Each thruster's motor housing has a round service port, opened now and then to reach screws, plug in the motor and test for leaks. This part shuts it against 1.0 MPa of sea water.

Measure from the port's flat seat, on its axis. The seat is 46 mm across and sunk 5 mm below the highest line of the housing's round side; nothing may stand higher than that line. An O-ring lies in a groove in the seat, from 38.5 to 43.9 mm across. The port is threaded M36×1.5 through a wall 7 to 10.5 mm thick. The motor's connector begins 10 mm inside the seat and must not be touched. It is opened with a simple hand tool, on a boat. There are six to a vehicle, so sixty a year.

Sea pressure pushes the plug inward with about 1.5 kN, so a head resting on the seat carries it and the thread only has to squeeze the O-ring. The head is 45.5 mm across, enough to cover the groove, and 4.5 mm thick, so it stays 0.5 mm below the highest line of the housing's side.

That leaves no height for a hexagon. Two blind holes, 4 mm across and 4 deep on a 28 mm circle, take a pin spanner instead, and being blind they open no path for water.

The M36×1.5 shank is 8 mm long and stops 2 mm short of the connector. Under the head it is relieved to 33.7 mm for 2.5 mm, so the threading tool runs out and the head lands flat. It is turned from 6061-T6 bar, the same family as an aluminium housing, and so doesn't set up a corrosion couple with it.

The model, in CadQuery:

```python
"""Can plug."""

import cadquery as cq

EDGE = 0.5  # broken edges and lead-ins
PLUG_THREAD = 36
PLUG_THREAD_L = 8
PLUG_D = 45.5
PLUG_T = 4.5
PLUG_RELIEF = (33.7, 2.5)
PLUG_HOLE, PLUG_HOLE_L, PLUG_HOLE_PCD = 4, 4, 28  # for a pin spanner

head = cq.Workplane("XY").circle(PLUG_D / 2).extrude(PLUG_T).faces(">Z").edges().chamfer(2 * EDGE)
thread = cq.Workplane("XY").circle(PLUG_THREAD / 2).extrude(-PLUG_THREAD_L).faces("<Z").edges().chamfer(2 * EDGE)  # M36 x 1.5
relief = cq.Workplane("XY").circle(PLUG_D / 2).circle(PLUG_RELIEF[0] / 2).extrude(-PLUG_RELIEF[1])

plug = (
    head.union(thread.cut(relief))
    .faces(">Z")
    .workplane(origin=(0, 0, PLUG_T))
    .polarArray(PLUG_HOLE_PCD / 2, 0, 360, 2)
    .hole(PLUG_HOLE, PLUG_HOLE_L)
)

result = plug
```
